You are designing the driven gear of a quadcopter rotor, which also sets the propeller's height. Heights are from the underside of its teeth, on the rotor axis.

- Pinion: brass, 11 teeth, module 0.5, 20 degrees, shift +0.4, 18.25 mm away, from -0.4 to 3.8 mm.
- Shaft: steel, 4 mm, with a flat 1.5 mm from the axis that starts at 1.4 mm and runs upward.
- Bearing below: its top is at -0.8 mm, and its inner ring is 5.6 mm across. Leave 0.3 mm of end play.
- Propeller: its underside rests at 24.2 mm.
- Housing: 17 mm in radius, its roof at 4.4 mm, with a 25 mm opening.

The reduction is 5.64. Torque reaches 0.063 N m and speed 5,500 rpm, dry and unserviced. It must hold on the shaft without extra parts. 80,000 a year.

The ratio asks for 62 teeth. A shift of -0.4 keeps the 18.25 mm centres. The teeth carry 0.063 N m / 15.5 mm = 4.1 N, which a 3 mm face in acetal takes, and acetal runs dry against brass.

A solid disc would sink and warp in moulding. The web is therefore 1.6 mm thick, with six 6.2 mm holes that leave spokes of 2.5 mm.

The hub grips the shaft over 8.2 mm, with 0.08 mm of interference. From 1.4 mm up, the bore has a flat that carries the torque. Above 8 mm the bore is loose, so only those 8.2 mm drag on the shaft as the gear is pressed down it from the top. The hub runs on to 24.2 mm as the propeller's rest, 7.6 mm across at the web and tapering slightly upward.

Underneath, a 6 mm foot reaches to -0.5 mm. It faces the bearing's inner ring and leaves the 0.3 mm of end play.

CAD program (build123d, mm):

```python
"""Main gear. Six spokes, and a long hub that carries the propeller; z = 0 is the underside of the teeth."""

from math import acos, cos, pi, radians, sin, tan
from build123d import *

DRAFT = 1.0
MODULE = 0.5
GEAR_TEETH = 62
SHIFT = 0.4
GEAR_BACKLASH = 0.1
MOTOR_Z = 142.5
CARRIER_T = 1.5
TUBE_TOP = MOTOR_Z + CARRIER_T
BEARING_RING_D = 5.6
GEAR_Z, GEAR_W, GEAR_RIM_R, GEAR_HUB_D, GEAR_SEAT_L = 144.8, 3, 13.2, 7.6, 8
END_PLAY = 0.3
GEAR_PRESS = 0.08
SHAFT_D = 4
SHAFT_FLAT = 1.5
SHAFT_Z = 117.5
HUB_Z = 169
FLAT_FROM = GEAR_Z + 1.4 - SHAFT_Z


def slope(angle):
    return tan(radians(angle))


def peg(d, z0, z1, spots=((0, 0),), draft=DRAFT, mode=Mode.ADD):
    """Round bosses or cored holes: d across at z0, narrowing by the draft toward z1."""
    height = abs(z1 - z0)
    radii = (d / 2, d / 2 - height * slope(draft))[::1 if z1 > z0 else -1]
    with Locations(*[(x, y, (z0 + z1) / 2) for x, y in spots]):
        Cone(*radii, height, mode=mode) if draft else Cylinder(d / 2, height, mode=mode)


def bore(d, z0, z1, spots=((0, 0),)):
    peg(d, z0, z1, spots, 0, Mode.SUBTRACT)


def turned(points, mode=Mode.ADD):
    """A body of revolution about z from (radius, z) points."""
    with BuildSketch(Plane.XZ) as profile:
        Polygon(*points, align=None)
    revolve(profile.sketch, Axis.Z, mode=mode)


def d_hole(play, z0, z1, draft=0):
    """The seat on the rotor shaft and its flat."""
    with BuildSketch(Plane.XY.offset(z0)) as seat:
        Circle((SHAFT_D + play) / 2)
        with Locations((SHAFT_FLAT + play / 2 + 1, 0)):
            Rectangle(2, SHAFT_D, mode=Mode.SUBTRACT)
    extrude(seat.sketch, z1 - z0, taper=draft, mode=Mode.SUBTRACT)


def gear_outline(teeth, shift, backlash):
    """Involute teeth of 20 degrees, the first on +x."""
    pitch_r, pressure = MODULE * teeth / 2, radians(20)
    base, tip, root = pitch_r * cos(pressure), pitch_r + MODULE * (1 + shift), pitch_r - MODULE * (1.25 - shift)
    thickness = MODULE * (pi / 2 + 2 * shift * tan(pressure)) - backlash

    def flank(r, tooth, side):
        roll = acos(min(base / r, 1))
        angle = 2 * pi * tooth / teeth + side * (thickness / (2 * pitch_r) + tan(pressure) - pressure - tan(roll) + roll)
        return r * cos(angle), r * sin(angle)

    start = max(base, root)
    radii = (start, (start + tip) / 2, tip)
    with BuildSketch() as outline:
        with BuildLine():
            for k in range(teeth):
                ThreePointArc(*[flank(r, k, -1) for r in radii])
                Line(flank(tip, k, -1), flank(tip, k, 1))
                ThreePointArc(*[flank(r, k, 1) for r in radii[::-1]])
                gap = [flank(root, k, 1), flank(root, k + 1, -1)]
                Polyline(*([flank(start, k, 1), *gap, flank(start, k + 1, -1)] if start > root else gap))
        make_face()
    return outline.sketch


foot, top, shoulder = TUBE_TOP + END_PLAY - GEAR_Z, HUB_Z - GEAR_Z, SHAFT_Z + FLAT_FROM - GEAR_Z
with BuildPart() as gear:
    extrude(gear_outline(GEAR_TEETH, -SHIFT, GEAR_BACKLASH), GEAR_W)
    bore(2 * GEAR_RIM_R, 0, 0.7)
    bore(2 * GEAR_RIM_R, GEAR_W - 0.7, GEAR_W)
    with PolarLocations(8.7, 6):
        bore(6.2, 0, GEAR_W)
    peg(GEAR_HUB_D, GEAR_W / 2, top, draft=0.6)
    peg(GEAR_HUB_D, GEAR_W / 2, 0)
    peg(BEARING_RING_D + 0.4, 0, foot)
    bore(SHAFT_D - GEAR_PRESS, foot, shoulder)
    d_hole(-GEAR_PRESS, shoulder, GEAR_SEAT_L)
    peg(SHAFT_D + 0.1, GEAR_SEAT_L, top, draft=-0.6, mode=Mode.SUBTRACT)
    turned([(0, foot), (SHAFT_D / 2 + 0.25, foot), (SHAFT_D / 2 - 0.05, foot + 0.3), (0, foot + 0.3)], Mode.SUBTRACT)

result = gear.part
```
